This wheel takes the motor's drive in a small servo and passes it to a brass pinion fixed in it. Datum: the gear deck, on the wheel's axis, in mm.

- A fixed 1.2 pin stands in a 2.6 boss that ends at z 1.5; the wheel may rest on the boss.
- Motor pinion: 9 teeth, module 0.2, 20°, shift +0.5, 5.2 away, z 0 to 1.3.
- Brass pinion: 9 teeth, module 0.25, shift +0.5, 2.95 across, z 2.05 to 4.55, running on the pin. It needs 11 mN m.
- The next wheel passes over from z 3.55, to within 1.0 of the axis.
- A housing face stands 4.5 from the axis; the wheel drops in past it.

Motor torque is 2.5 mN m at stall, speed about 3,300 rpm, in grease. Quantity: 50,000 a year.

The motor pinion's load is 2.5 / 0.9 = 2.8 N. On a 0.9 mm face at module 0.2, with a form factor of 0.28 for these thinned, shifted-in teeth where one pair carries alone, that is 55 MPa. Acetal yields at about 65, so it bears this for short stalls, with little to spare, and runs quietly at this speed. It is moulded, teeth included.

The centres call for 2 x 5.2 / 0.2 - 9 = 43 teeth, shifted by -0.5. The wheel is then 8.8 mm across and passes the housing face by 0.1 mm.

The boss stands higher than the wheel, so the hub is a cup, 3.0 mm inside, that drops over it. A 0.5 mm web rests on the boss and sets the brass pinion's height.

Above the web, a toothed socket 0.015 mm tight holds the pinion by its own teeth, so the torque does not rely on friction. The 4.8 mm hub ends at z 3.3, under the next wheel. A 0.3 mm well underneath takes the gate's stub.

The part in CadQuery (millimetres):

```python
"""First wheel. Its hub is a cup over the middle pin's boss, and rests on it by a web; the first pinion is pressed in above the web and keyed by its teeth.

The part's z = 0 is the wheel's underside, 0.3 above the gear deck. GEAR_1_Z, MID_BOSS_Z and PINION_1_Z count from 19 below the deck."""

from math import acos, cos, pi, radians, sin, tan
import cadquery as cq

LEAD_IN = 0.3
MESH_1 = (0.2, 9, 43)
MESH_2 = (0.25, 9, 35)
SHIFT, BACKLASH, ACETAL_BACKLASH = 0.5, 0.015, 0.03  # pinions are shifted out and wheels in; each gear's teeth are thinned by its backlash
TOPPED = 0.1  # modules taken off the pinions' tips, to leave them a land
TIP_ROOM = 0.2
THRUST_GAP = 0.05
MID_PIN_D = 1.2
MID_BOSS_Z = 20.5
PIN_BOSS_D = 2.6
BORE_PLAY = 0.02
MID_BORE = MID_PIN_D + BORE_PLAY
GEAR_1_Z, WHEEL_1_H, HUB_1_H, HUB_1_D, WEB_1_T, WHEEL_1_TIGHT = 19.3, 0.9, 3, 4.8, 0.5, 0.015
PINION_1_Z = MID_BOSS_Z + THRUST_GAP + WEB_1_T
GATE_R, GATE_WELL_D, GATE_WELL_DEPTH = 2.7, 1.6, 0.3  # a well under each moulded wheel takes the stub of its gate


def polar(r, angle):
    return r * cos(angle), r * sin(angle)


def tip_d(module, teeth, shift):
    return module * (teeth + 2 + 2 * shift - (2 * TOPPED if shift > 0 else 0))


def pinion(mesh):
    return mesh[0], mesh[1], SHIFT


def wheel(mesh):
    return mesh[0], mesh[2], -SHIFT


def toothed(module, teeth, shift, pressure_angle=20, thinned=BACKLASH, tip_room=0):
    """Outline of an involute spur gear with a tooth on +X and rounded roots."""
    alpha, pitch = radians(pressure_angle), 2 * pi / teeth
    tip = tip_d(module, teeth, shift) / 2 + tip_room
    root = module * (teeth / 2 + shift - 1.25) + tip_room
    heel = root + 0.25 * module
    base = module * teeth / 2 * cos(alpha)
    at_base = (module * (pi / 2 + 2 * shift * tan(alpha)) - thinned) / (module * teeth) + tan(alpha) - alpha
    start = max(base, heel)
    flank = []
    for share in (0, 0.15, 0.4, 0.7, 1):
        r = start + share * (tip - start)
        roll = acos(base / r)
        flank.append((r, at_base - tan(roll) + roll))
    foot, land = flank[0][1], flank[-1][1]
    outline = cq.Workplane("XY").moveTo(*polar(heel, -foot))
    for k in range(teeth):
        a = k * pitch
        if heel < base:
            outline = outline.lineTo(*polar(base, a - foot))
        outline = (
            outline.spline([polar(r, a - half) for r, half in flank[1:]], includeCurrent=True)
            .threePointArc(polar(tip, a), polar(tip, a + land))
            .spline([polar(r, a + half) for r, half in flank[-2::-1]], includeCurrent=True)
        )
        if heel < base:
            outline = outline.lineTo(*polar(heel, a + foot))
        outline = outline.threePointArc(polar(root, a + pitch / 2), polar(heel, a + pitch - foot))
    return outline.close()


web_top = PINION_1_Z - GEAR_1_Z
web_bottom = web_top - WEB_1_T
cup_r = PIN_BOSS_D / 2 + TIP_ROOM
hole_r, sink_r = MID_PIN_D / 2 + 0.05, MID_PIN_D / 2 + LEAD_IN

# the cup and the countersunk hole through the web
bore = (
    cq.Workplane("XZ")
    .polyline([
        (0, 0),
        (cup_r, 0),
        (cup_r, web_bottom),
        (sink_r, web_bottom),
        (hole_r, web_bottom + sink_r - hole_r),
        (hole_r, HUB_1_H),
        (0, HUB_1_H),
    ])
    .close()
    .revolve(360, (0, 0), (0, 1))
)
socket = (
    toothed(*pinion(MESH_2), thinned=BACKLASH + WHEEL_1_TIGHT, tip_room=-WHEEL_1_TIGHT)
    .extrude(HUB_1_H)
    .translate((0, 0, web_top))
)
funnel = cq.Workplane(
    obj=cq.Solid.makeCone(MID_BORE / 2, tip_d(*pinion(MESH_2)) / 2 + 0.1, 0.4, pnt=cq.Vector(0, 0, HUB_1_H - 0.4))
)
gate_well = cq.Workplane("XY").moveTo(GATE_R, 0).circle(GATE_WELL_D / 2).extrude(GATE_WELL_DEPTH)

result = (
    toothed(*wheel(MESH_1), thinned=ACETAL_BACKLASH)
    .extrude(WHEEL_1_H)
    .union(cq.Workplane("XY").circle(HUB_1_D / 2).extrude(HUB_1_H))
    .cut(bore)
    .cut(socket)
    .cut(funnel)
    .cut(gate_well)
)
```
